- Front cover of a microscope. It keeps dust off the optics and carries no load.
- Datum: the body's front plane, its vertical middle line and its top edge.
- The body is 132 mm wide and 180 mm high. Its lower corners are drawn in by 24 mm on each side, from a bend 115 mm below the top that is rounded to 120 mm. The top corners are rounded to 6 mm, the bottom ones to 8 mm. The cover should end flush with this outline.
- On the left, seen from the front, a grip rod's pad stands up to 12 mm outside this outline, from 114 to 147 mm below the top. Its face lies in the front plane. It has an M6 hole 57.5 mm from the middle line and 136 mm below the top, with a set screw sunk 2.5 mm deep.
- Fixing points in the body: two M3 threads at ±30 mm, 6 mm below the top; two 4 mm holes, 6 mm deep, at ±20 mm, 175 mm below the top.
- An M5 thumb screw passes through on the middle line, 6 mm below the top. Its head stands 24.5 mm in front of the body and must stay free.
- Nothing inside projects past the front plane.
- Seen by everyone in the theatre, and wiped often. 150 a year.

A hollow shell with bosses and pegs, needed 150 times a year, doesn't repay a mould. I have it sintered in PA12 and painted.

The shell stands 20 mm proud, which leaves 4.5 mm to the thumb screw's head. It tapers from the body's outline to a front 78 mm wide. The front wall is 2.5 mm thick. The rim ends in a 1 mm straight land, since a sloping edge would run out thin and chip. On the left it crosses the grip rod's M6 hole and leaves 2.3 mm of it open, where dirt would gather. So I have the hole filled flush with silicone before the cover goes on. Whoever tightens the rod's set screw later holds the binocular while taking out its thumb screw, which passes through the cover, and lifts the binocular off. Then he or she takes the cover off, picks the silicone out and fills the hole again.

Only the top is screwed. Two 8 mm bosses carry the M3 screws through to the body, so tightening them doesn't dent the front. An 8 mm boss with a 5.5 mm hole lets the thumb screw through, which leaves 1.25 mm round the hole. A 10 mm boss would break out of the cover's sloping top as a hump up to 0.9 mm high, in plain view.

The top screws alone press the cover to the body, so the rim must be flat. Two pegs keep the lower edge from shifting sideways. They are 3.4 mm thick in 4 mm holes, because the distance between sintered pegs scatters, and 4 mm long, so they don't touch the bottom. Two shallow grooves cross the front.

The model, in build123d:

```python
"""Microscope face.

The body's middle line is at x = 0, its front plane at y = -72 and its top edge at z = -10. The cover stands out toward -y.
"""

from functools import cache
from math import acos, sin, tan
from build123d import *

SCOPE_HALF = 66
SCOPE_TOP = -10
SCOPE_LOW = -190
SCOPE_FRONT = -72
FACE_Y = -92
MOUNT_D = 40
MAIN_MOUNT_D = 46
CLEAR = {3: 3.4, 4: 4.5, 5: 5.5, 6: 6.6, 8: 9, 10: 11}
X, Y, Z = Vector(1, 0, 0), Vector(0, 1, 0), Vector(0, 0, 1)
HERE = Location()
FACING = Plane.XZ.location


def at(origin, z=Z, x=None):
    return Plane(origin=origin, x_dir=x, z_dir=z).location


ADD = Mode.ADD
CUT = Mode.SUBTRACT
STANDING = (Align.CENTER, Align.CENTER, Align.MIN)


def outline(*corners):
    """A polygon through (x, y) or (x, y, radius)."""
    points, ends = [Vector(c[0], c[1]) for c in corners], []
    for k, corner in enumerate(corners):
        p, r = points[k], corner[2] if len(corner) > 2 else 0
        back, on = (points[k - 1] - p).normalized(), (points[(k + 1) % len(points)] - p).normalized()
        half = acos(max(-1, min(1, back.dot(on)))) / 2
        ends.append((p + back * r / tan(half), p + (back + on).normalized() * (r / sin(half) - r), p + on * r / tan(half)) if r else (p, None, p))
    with BuildSketch() as sketch:
        with BuildLine():
            for (start, middle, end), (following, _, _) in zip(ends, ends[1:] + ends[:1]):
                if middle is not None:
                    ThreePointArc(start, middle, end)
                if (following - end).length > 1e-6:
                    Line(end, following)
        make_face()
    return sketch.face()


def slab(face, z0, z1, mode=ADD, on=HERE, taper=0):
    """The sketch extruded from height z0 to z1."""
    face = face if (face.normal_at().Z > 0) == (z1 > z0) else -face
    return extrude(on * Pos(0, 0, z0) * face, amount=abs(z1 - z0), taper=taper, mode=mode)


def post(d, z0, z1, spots=((0, 0),), mode=ADD, on=HERE):
    with Locations(*[on * Pos(x, y, z0) for x, y in spots]):
        Cylinder(d / 2, z1 - z0, align=STANDING, mode=mode)


def block(x0, x1, y0, y1, z0, z1, mode=ADD, on=HERE):
    with Locations(on * Pos(x0, y0, z0)):
        Box(x1 - x0, y1 - y0, z1 - z0, align=Align.MIN, mode=mode)


FACE_SCREWS, FACE_PEGS = [(-30, -16), (30, -16)], [(-20, -185), (20, -185)]
PEG_D = 3.4
FACE_LAND = 1
MOUNT_SEAT, MAIN_SEAT = [at((0, -d / 2, -6), -Y, X) for d in (MOUNT_D, MAIN_MOUNT_D)]
MOUNT_LOCK = at((0, SCOPE_FRONT, SCOPE_TOP + MOUNT_SEAT.position.Z), -Y, X)


def scope_outline(inset=0, half=SCOPE_HALF):
    return outline((inset - half, SCOPE_TOP - inset, 6), (inset - half, -125, 120), (inset + 24 - half, SCOPE_LOW + inset, 8), (half - 24 - inset, SCOPE_LOW + inset, 8), (half - inset, -125, 120), (half - inset, SCOPE_TOP - inset, 6))


def face_body(inset):
    with BuildPart() as body:
        front = outline((inset - 39, SCOPE_TOP - 2 - inset, 3), (inset - 39, -125, 120), (inset - 36, SCOPE_LOW + 2 + inset, 4), (36 - inset, SCOPE_LOW + 2 + inset, 4), (39 - inset, -125, 120), (39 - inset, SCOPE_TOP - 2 - inset, 3))
        rim = scope_outline(inset, SCOPE_HALF - inset / 2)
        slab(rim, -SCOPE_FRONT, FACE_LAND - SCOPE_FRONT, on=FACING)
        loft([FACING * Pos(0, 0, FACE_LAND - SCOPE_FRONT) * rim, FACING * Pos(0, 0, -FACE_Y - inset) * front], ruled=True)
    return body.part


@cache
def make_scope_face():
    with BuildPart() as face:
        add(face_body(0))
        add(face_body(2.5), mode=CUT)
        post(8, -SCOPE_FRONT, -FACE_Y - 1, FACE_SCREWS, on=FACING)
        post(8, -SCOPE_FRONT, -FACE_Y - 1, [(0, MOUNT_LOCK.position.Z)], on=FACING)  # a thicker one would break out of the sloping top
        post(6, -SCOPE_FRONT, -FACE_Y - 1, FACE_PEGS, on=FACING)
        post(PEG_D, -SCOPE_FRONT - 4, -SCOPE_FRONT, FACE_PEGS, on=FACING)
        post(CLEAR[3], -SCOPE_FRONT, -FACE_Y, FACE_SCREWS, CUT, FACING)
        post(CLEAR[5], -SCOPE_FRONT, -FACE_Y, [(0, MOUNT_LOCK.position.Z)], CUT, FACING)
        for z in (-37, -108):  # seams
            block(-45, 45, FACE_Y, FACE_Y + 0.7, z - 0.5, z + 0.5, CUT)
    return face.part


result = make_scope_face()
```
